A waste grab's oil tank is sealed by a rubber O-ring, 715 mm in bore and of 16 mm cord, lying between a welded seat that is not quite flat and a stiff lid 824 mm across. This part sets how far the lid comes down, so that the cord is squeezed by about a quarter, and keeps the cord from being pushed outward. Twelve M12 lid screws pass on a 780 mm circle, the tank's wall has a bore of 840 mm, and 40 are needed a year.

Clamping the lid on rubber alone would leave the squeeze to the fitter's wrench. A solid ring under the screws gives a hard stop: 12 mm thick, it squeezes the 16 mm cord by 4 mm, which also takes up the seat's unevenness.

The free cord is 747 mm across its outside. I make the ring's bore 752 mm, so the cord drops in with 2.5 mm to spare all round. Flattened to 12 mm, it is about 19 mm wide and still about 1 mm short of the wall, which stops it if it is pushed outward. The outside is 820 mm, just within the lid's edge and 10 mm clear of the tank wall.

Twelve 13.5 mm holes on the 780 mm circle let the screws clamp straight through the ring, with 7 mm of metal left towards the cord. It is laser cut from S235 plate, since it only carries compression, and zinc plated against water from above.

CAD program (build123d, mm):

```python
"""Lid spacer. The lid's screws clamp through it, and it backs the gasket and sets its squeeze."""

from math import cos, radians, sin
from build123d import *

CLEAR = {6: 6.6, 8: 9, 10: 11, 12: 13.5, 16: 17.5, 20: 22}
SPACER_R = (376, 410)
SPACER_T = 12
LID_BOLT_R = 390
LID_BOLTS = 12


def polar(r, angle, about=(0, 0)):
    return about[0] + r * cos(radians(angle)), about[1] + r * sin(radians(angle))


LID_HOLES = [polar(LID_BOLT_R, (k + 0.5) * 360 / LID_BOLTS) for k in range(LID_BOLTS)]
CUT = Mode.SUBTRACT
UP = (Align.CENTER, Align.CENTER, Align.MIN)


def disc(d, z0, z1, mode=Mode.ADD):
    """A round step between two heights."""
    with Locations((0, 0, min(z0, z1))):
        Cylinder(d / 2, abs(z1 - z0), align=UP, mode=mode)


def holes(d, places, z0, z1):
    with Locations(*places):
        disc(d, z0, z1, CUT)


def ring(outer, inner, width, edge=0):
    """A plain ring on z = 0."""
    with BuildPart() as part:
        disc(outer, 0, width)
        disc(inner, 0, width, CUT)
        if edge:
            chamfer(part.edges().filter_by(GeomType.CIRCLE), edge)
    return part.part


with BuildPart() as part:
    add(ring(2 * SPACER_R[1], 2 * SPACER_R[0], SPACER_T))
    holes(CLEAR[12], LID_HOLES, 0, SPACER_T)

result = part.part
```
